People leave a training cabin over a wing, and a guard rail must keep them from its outer end.

Seen from the side, the walking surface there is an arc of radius 13,000 mm. Five square posts of 55 mm stand outside it, 1,050 apart. Measured horizontally from the arc's highest point, they are centred at −3,500, −2,450, −1,400, −350 and +700.

Three rails run along the inner faces of the posts, centred 300, 630 and 960 above the walking surface. Each should pass all five posts without a joint. At the forward end it may not reach beyond the last post, where another railing begins.

A crowd may push with 1 kN halfway between two posts. The posts are aluminium and will be welded. Bare hands slide along the rail. Six a year.

All three rails can be one part. If each is bent to the floor's own 13,000 mm and simply set higher, its height stays the same at every post.

I ring-roll 6063-T6 tube, 36 x 3, which suits a hand and welds to the aluminium posts. At this radius it needs no bending die of its own. The arc covers 18.9°, which is about 4,290 mm of tube. It starts 2.5 mm beyond the aft post and ends within the width of the forward one.

For strength, take one bay as a simple beam: 1,000 x 1,050 / 4 = 262,500 Nmm. The tube has 2,370 mm³, so it sees 111 MPa. The tube runs on over the posts, which lowers this. Away from the welds 6063-T6 yields at about 160 MPa, so mid-bay holds. Beside a weld it softens to about 65 MPa. With the tube held fast at both posts, the moment there is 1,000 x 1,050 / 8 = 131,250 Nmm, or 55 MPa: that holds too, but narrowly. Between rails, the gap is 330 − 36 = 294 mm.

The part in build123d (millimetres):

```python
"""Tip rail.

The origin is the centre of the arc, which lies in the XY plane. The aft end is on +X, and the rail runs forward toward +Y.
On the wing it is turned back by 15.8 degrees about Z; X then points up from the centre to the arc's highest point.
"""

import math
from collections import namedtuple
from build123d import *

X = Vector(1, 0, 0)
Y = Vector(0, 1, 0)
UPRIGHT = (Align.CENTER, Align.CENTER, Align.MIN)
RAIL_D = 36
RAIL_WALL = 3
WING_R = 13000
WING_CREST_Y = -100
TIP_POST_YS = range(-3600, 601, 1050)


def drill(holes):
    """Sinks the holes into the part that is being built. The mill's drills over 25 have a flat end."""
    for hole in holes:
        point = 0.3 * hole.d if hole.d <= 25 or hole.pointed else 0
        with Locations(Plane(hole.at, z_dir=hole.along)):
            Cylinder(hole.d / 2, hole.depth - point, align=UPRIGHT, mode=Mode.SUBTRACT)
            if hole.tap:
                Cylinder(hole.tap / 2, hole.thread, align=UPRIGHT, mode=Mode.SUBTRACT)
            if hole.countersink:
                Cone(hole.countersink / 2, 0, hole.countersink / 2, align=UPRIGHT, mode=Mode.SUBTRACT)
            if point:
                with Locations((0, 0, hole.depth - point)):
                    Cone(hole.d / 2, 0, point, align=UPRIGHT, mode=Mode.SUBTRACT)


Bar = namedtuple("Bar", "w h wall length holes", defaults=((),))       # h = None: a round tube of diameter w; wall = None: solid


def hollow_section(w, h, wall, plane=Plane.XY):
    with BuildSketch(plane) as sketch:
        if not wall:
            Rectangle(w, h)
        elif h:
            RectangleRounded(w, h, 2 * wall)
            RectangleRounded(w - 2 * wall, h - 2 * wall, wall, mode=Mode.SUBTRACT)
        else:
            Circle(w / 2)
            Circle(w / 2 - wall, mode=Mode.SUBTRACT)
    return sketch.sketch


TIP_RAIL_ANGLES = [math.degrees(math.asin((y - WING_CREST_Y) / WING_R)) for y in (TIP_POST_YS[0] - 30, TIP_POST_YS[-1] + 15)]
TIP_RAIL = Bar(RAIL_D, None, RAIL_WALL, round(TIP_RAIL_ANGLES[1] - TIP_RAIL_ANGLES[0], 1))
bar = TIP_RAIL
radius = WING_R

with BuildPart() as piece:
    revolve(hollow_section(bar.w, bar.h, bar.wall, Plane((radius, 0, 0), x_dir=X, z_dir=-Y)), Axis.Z, bar.length)
    drill(bar.holes)

result = piece.part
```
